The side skins of our transport cart need something to screw to along their lower edge, between the deep boxes at its ends.

Measure from the cart's middle and from the floor. The box posts' facing sides are at ±1,153 mm. Two hangers, 50 mm square, come down from the bed at ±517 and can be cut to suit. The skins' inner face is flat, and their lower edge is 379 mm up; nothing should show below it. M5 skin screws sit at 404 mm, at 0, ±491, ±543 and ±861, and can only be reached from outside.

No payload gets here, only about 6 kg of skin per metre and the odd kick, say 500 N. The frame is welded, then powder coated.

Strength hardly matters: 500 N in the middle of the 1,034 mm between hangers is 0.13 kN m, about 12 MPa in a 50 mm square tube with a 5 mm wall. The thread is what needs that wall. The screws are reached from outside only, so they are tapped straight into the tube, and 5 mm gives an M5 screw one diameter of engagement.

At 50 mm the tube matches the hangers, and with its underside at 379 mm it ends level with the skins. The screw row then falls on its centre line, well away from the rounded corners.

S235 tube is sawn to 2,306 mm, to fit between the posts, and tapped in seven places on one face. Both ends are welded shut, so the underside has a 6.5 mm vent.

The part in build123d (millimetres):

```python
"""Skirt rail, drawn about its own middle: z = 0 lies 404 mm above the floor, and the tapped -y side faces out to the skins."""

from functools import cache
from build123d import *

BED_L = 3048
SKIRT_Z, BOX_Z, BOX_X = 379, 76, 1153  # lower edges of skirt and end boxes; inner face of a box
SEAM_X = 517
PANEL_SCREW = 5  # M5 for deck, skins and cable clips: a tapped wall is one diameter thick
RAIL = (50, 50, 5, 10)  # tubes: wide, high, wall, corner radius
FRAME_X = BED_L / 2 - 7
RAIL_W = RAIL[0]
CORNER_X, INNER_X = FRAME_X - RAIL_W / 2, BOX_X + RAIL_W / 2
SILL_Z, SKIRT_RAIL_Z = BOX_Z + RAIL_W / 2, SKIRT_Z + RAIL_W / 2
VENT_D = 6.5
SKIN_SEAM_SCREW = 26
TOP_ROW_Z, POST_ROW_Z = 609, (SILL_Z, 323, 545)
TOP_ROW_X, SKIRT_ROW_X = (988, 1429), 861
MIDDLE_SKIN_SCREWS = [(x, z) for x in (SKIN_SEAM_SCREW - SEAM_X, 0, SEAM_X - SKIN_SEAM_SCREW) for z in (SKIRT_RAIL_Z, TOP_ROW_Z)]
L_SKIN_SCREWS = ([(x, TOP_ROW_Z) for x in (SEAM_X + SKIN_SEAM_SCREW, *TOP_ROW_X)] + [(x, SKIRT_RAIL_Z) for x in (SEAM_X + SKIN_SEAM_SCREW, SKIRT_ROW_X, INNER_X)]
                 + [(INNER_X, SILL_Z)] + [(CORNER_X, z) for z in POST_ROW_Z])
SIDE_SCREWS = MIDDLE_SKIN_SCREWS + [(e * x, z) for e in (-1, 1) for x, z in L_SKIN_SCREWS]


def holes(diameter, points, plane=Plane.XY, depth=None):
    """Drills the piece being built at points of a plane."""
    with Locations(*[plane.location * Pos(*p) for p in points]):
        Hole(diameter / 2, depth)


def tube(section, length, top=(), side=(), vent=False):
    """Rectangular tube along x, tapped at (x, y) in its top and at (x, z) in its -y side. One that is welded shut has a vent."""
    wide, high, wall, radius = section
    with BuildPart() as part:
        with BuildSketch(Plane.YZ):
            RectangleRounded(wide, high, radius)
            RectangleRounded(wide - 2 * wall, high - 2 * wall, radius - wall, mode=Mode.SUBTRACT)
        extrude(amount=length / 2, both=True)
        if top:
            holes(PANEL_SCREW, top, Plane.XY.offset(high / 2), wall + 1)
        if side:
            holes(PANEL_SCREW, side, Plane.XZ.offset(wide / 2), wall + 1)
        if vent:
            holes(VENT_D, [(0, 0)], Plane.XY.offset(-high / 2), wall + 1)
    return part.part


@cache
def make_skirt_rail():
    return tube(RAIL, 2 * BOX_X, side=[(x, 0) for x, z in SIDE_SCREWS if z == SKIRT_RAIL_Z and abs(x) < BOX_X], vent=True)


result = make_skirt_rail()
```
